A servo tilts the head of a table tennis robot through this gear, which is fixed to the head. Datum: tilt axis; z 0 is the head's mounting face, z outward.

- Pinion: glass-filled nylon, 19 teeth, module 1.5, 20 degrees, 8 mm wide from z 0, with its axis 48.75 mm away. The gear swings 32 degrees one way and 28 the other from the line of centres.
- A plain bush, 8 mm outside, stands 3.35 mm out of the mounting face on the axis. The pivot screw's head, 10 mm across, begins at z 5.
- The mounting face has a 6 mm peg, 6 high, 22 mm from the axis on the gear's middle line. It also has 3.3 mm holes at radius 24, 24 degrees either side of the peg, for 2.9 mm screws from behind.
- Torque: 1.4 N m rated, 4.4 at stall.
- It runs dry, indoors. 3,000 a year.

Centre distance and pinion settle the tooth count: 2 x 48.75 / 1.5 - 19 = 46. Only 60 degrees of swing are used, so a sector of 12 teeth, 94 degrees, is enough and saves the room of a full wheel.

Acetal runs dry against a plastic pinion, and the teeth come finished from the mould. At stall the tooth force is 4.4 / 0.0345 = 128 N, about 27 MPa at the root of an 8 mm wide tooth.

Two small screws in plastic should not carry that torque. The peg does, in a slot 6 mm wide: 4.4 / 0.022 = 200 N. The slot is 0.6 mm longer along the radius, so the peg cannot fight the 8 mm bore that centres the gear on its bush. From z 4.5 the bore opens to 11 mm for the pivot screw's head. A pocket leaves a 2.5 mm web, with full-height bosses round peg and screws.

The part in CadQuery (millimetres):

```python
"""Tilt gear."""

from math import acos, cos, degrees, pi, radians, sin, sqrt, tan
import cadquery as cq

WALL = 2.5
DRAFT = 0.6
SMALL_PILOT = 2.3
SMALL_BOSS = 6.2
MODULE = 1.5
SECTOR_TEETH = 46
GEAR_WIDTH = 8
BACKLASH = 0.2
BUSH = 8
TILT_KEY = 6
TILT_KEY_R = 22
TILT_SCREWS = [(24, -24), (24, 24)]  # they only hold the gear on; radius, and degrees from the key


def polar(r, angle):
    return r * cos(radians(angle)), r * sin(radians(angle))


def lean(height, draft=DRAFT):
    return height * tan(radians(draft))


def boss(at, d):
    """A round boss of diameter d at the top of the gear, which widens toward the bottom."""
    cone = cq.Solid.makeCone(d / 2 + lean(GEAR_WIDTH), d / 2, GEAR_WIDTH, pnt=cq.Vector(*at, 0))
    return cq.Workplane(obj=cone)


def wedge(inset):
    """A right-angled corner about the x axis, with its sides drawn in by inset."""
    tip = inset * sqrt(2)
    return [(tip, 0), (tip + 40, -40), (tip + 40, 40)]


def sector(each_side):
    """The outline of a gear sector with involute teeth and a tooth gap on the x axis."""
    pitch = MODULE * SECTOR_TEETH / 2
    base, root, tip = pitch * cos(radians(20)), pitch - 1.25 * MODULE, pitch + MODULE
    involute = lambda r: degrees(tan(acos(base / r)) - acos(base / r)) if r > base else 0
    half = lambda r: degrees((pi * MODULE - BACKLASH) / 4 / pitch) + involute(pitch) - involute(r)
    step = 360 / SECTOR_TEETH
    outline = cq.Workplane("XY").moveTo(0, 0)
    for k in range(1 - each_side, each_side + 1):
        up, down = ([polar(r, (k - 0.5) * step + way * half(r)) for r in (root, pitch, tip)] for way in (-1, 1))
        outline = (
            outline.lineTo(*up[0])
            .threePointArc(up[1], up[2])
            .lineTo(*down[2])
            .threePointArc(down[1], down[0])
        )
    return outline.close()


screws = [polar(*at) for at in TILT_SCREWS]

part = sector(6).extrude(GEAR_WIDTH).union(boss((0, 0), 15))

pocket_sides = (
    cq.Workplane("XY", origin=(0, 0, GEAR_WIDTH))
    .polyline(wedge(2.4))
    .close()
    .workplane(offset=WALL - GEAR_WIDTH)
    .polyline(wedge(2.4 + lean(GEAR_WIDTH - WALL, 1)))
    .close()
    .loft(ruled=True)
)
pocket = (
    cq.Workplane("XZ")
    .polyline([(7.6, WALL), (29.2, WALL), (29.3, GEAR_WIDTH), (7.5, GEAR_WIDTH)])
    .close()
    .revolve(100, (0, 0, 0), (0, 1, 0))
    .rotate((0, 0, 0), (0, 0, 1), -50)
    .intersect(pocket_sides)
    .cut(boss((TILT_KEY_R, 0), TILT_KEY + 4))
)
for at in screws:
    pocket = pocket.cut(boss(at, SMALL_BOSS))

result = (
    part.cut(pocket)
    .copyWorkplane(cq.Workplane("XY", origin=(0, 0, GEAR_WIDTH)))
    .pushPoints([(0, 0)])
    .cboreHole(BUSH, 11, GEAR_WIDTH - 4.5)
    .pushPoints(screws)
    .hole(SMALL_PILOT)
    .pushPoints([(TILT_KEY_R, 0)])
    .slot2D(TILT_KEY + 0.6, TILT_KEY)
    .cutThruAll()
)
```
